This piece is the outside wall of a boot-brushing bay in a doormat that often stands wet. One design must serve left and right; 60,000 are needed a year.

Measure x from its middle, height from its underside, and depth inward from the ends of the slats it stands on.

- Five slats, 36 mm wide, at x = 0, ±56 and ±112. The wall is flush with their ends and may reach 25 mm inward and 45 mm up.
- Screws of 3.5 mm rise 20 mm into it at x = ±7, ±49, ±63 and ±105, 11 mm inward.
- Tufts on the bay side only, in holes 5 mm across and 7 deep, with staple legs 4 mm beyond. Rows at heights 10.5 and 19 have 17 at 14 mm pitch; the row at 27.5 has 18 at 13.2 mm. All are centred.
- A boot can kick it outward or inward with 400 N at the height of the top row.
- Hands and shoes brush its upper corners.

An outward kick tips this wall about its outer lower edge, and the screws stand 11 mm from that edge. They pull with 400 x 27.5 / 11 = 1,000 N, or 125 N each if all eight share it. An inward kick has a lever of only 8 mm, and gives about 170 N each. A kick at one end loads the end screw much harder, which needs a test.

Beech holds the threads and staples. It rots soon where it stays wet, so the drilled wall is stained and lacquered before it is filled. Screws and staple legs still pierce the lacquer, and how long they hold in the wet needs a test. The section is 19 x 35 mm, with the grain along the length. Behind the tuft holes there are 12 mm of wood, and above the top row 5 mm.

Pilots are 2.5 mm across and 21 deep. They fall midway between the lower tuft holes, with at least 3.25 mm of wood between, and stop 4 mm below the top row. The lower edges stay sharp, so the wall tips about its full width.

At 254 mm long it stops 3 mm inside the outer slats' edges and keeps 22 mm beyond the last screw. The upper ends are routed to R15 and the exposed edges eased to R1. Its hole pattern is symmetrical end to end, so the same piece turns round for the other side.

CAD program (CadQuery, mm):

```python
"""Outer rail, lying on its side: x is its length, y its height; z = 0 is mid-thickness, and the bay is toward +z."""

import cadquery as cq


def spaced(count, pitch, middle=0):
    return [middle + (i - (count - 1) / 2) * pitch for i in range(count)]


DEPTH = 260
EDGE_R = 1  # eased edges of the wood
SLATS = 5
SLAT_W = 36
SLAT_PITCH = (DEPTH - SLAT_W) / (SLATS - 1)
RAIL_L, RAIL_H, RAIL_T, RAIL_END_R = 254, 35, 19, 15
TUFT_D = 5
TOP_COLUMNS, TOP_PITCH, SIDE_ROW_PITCH, SIDE_MIDDLE = 18, 13.2, 8.5, 19
LOW_COLUMNS, LOW_PITCH = 17, SLAT_PITCH / 4  # a rail's two lower rows keep step with the slats, so that the screws pass between their holes
ROWS = 3
SIDE_DEPTH = 7
PILOT_D = 2.5
PILOT_DEPTH = 21
SCREW_PAIR = spaced(2, LOW_PITCH)  # two screws at each crossing of an inner slat keep the grid square
SCREW_SINGLE = SCREW_PAIR[:1]  # an end slat has only the inner one, 6 d from the rail's end
SCREW_INSET = 1.5  # an outer rail's screws stand toward the bay, away from the slats' end grain
SLAT_Y = spaced(SLATS, SLAT_PITCH)
TOP_X, LOW_X, SIDE_Y = spaced(TOP_COLUMNS, TOP_PITCH), spaced(LOW_COLUMNS, LOW_PITCH), spaced(ROWS, SIDE_ROW_PITCH, SIDE_MIDDLE)
SIDE_ROWS = list(zip((LOW_X, LOW_X, TOP_X), SIDE_Y))
SCREW_Y = sorted([y + offset for y in SLAT_Y[1:-1] for offset in SCREW_PAIR]
                 + [side * (SLAT_Y[-1] + offset) for side in (-1, 1) for offset in SCREW_SINGLE])
SIDE_HOLES = [(x, y) for xs, y in SIDE_ROWS for x in xs]

bar = (
    cq.Workplane("XY")
    .box(RAIL_L, RAIL_H, RAIL_T, centered=(True, False, True))
    .edges("|Z and >Y").fillet(RAIL_END_R)
    .faces("|Z").edges("not <Y").fillet(EDGE_R)
)
bar = (
    bar.copyWorkplane(cq.Workplane("XY", origin=(0, 0, RAIL_T / 2)))
    .pushPoints(SIDE_HOLES)
    .hole(TUFT_D, SIDE_DEPTH)
)
bar = (
    bar.copyWorkplane(cq.Workplane("XZ"))
    .pushPoints([(x, SCREW_INSET) for x in SCREW_Y])
    .hole(PILOT_D, PILOT_DEPTH)
)

result = bar
```
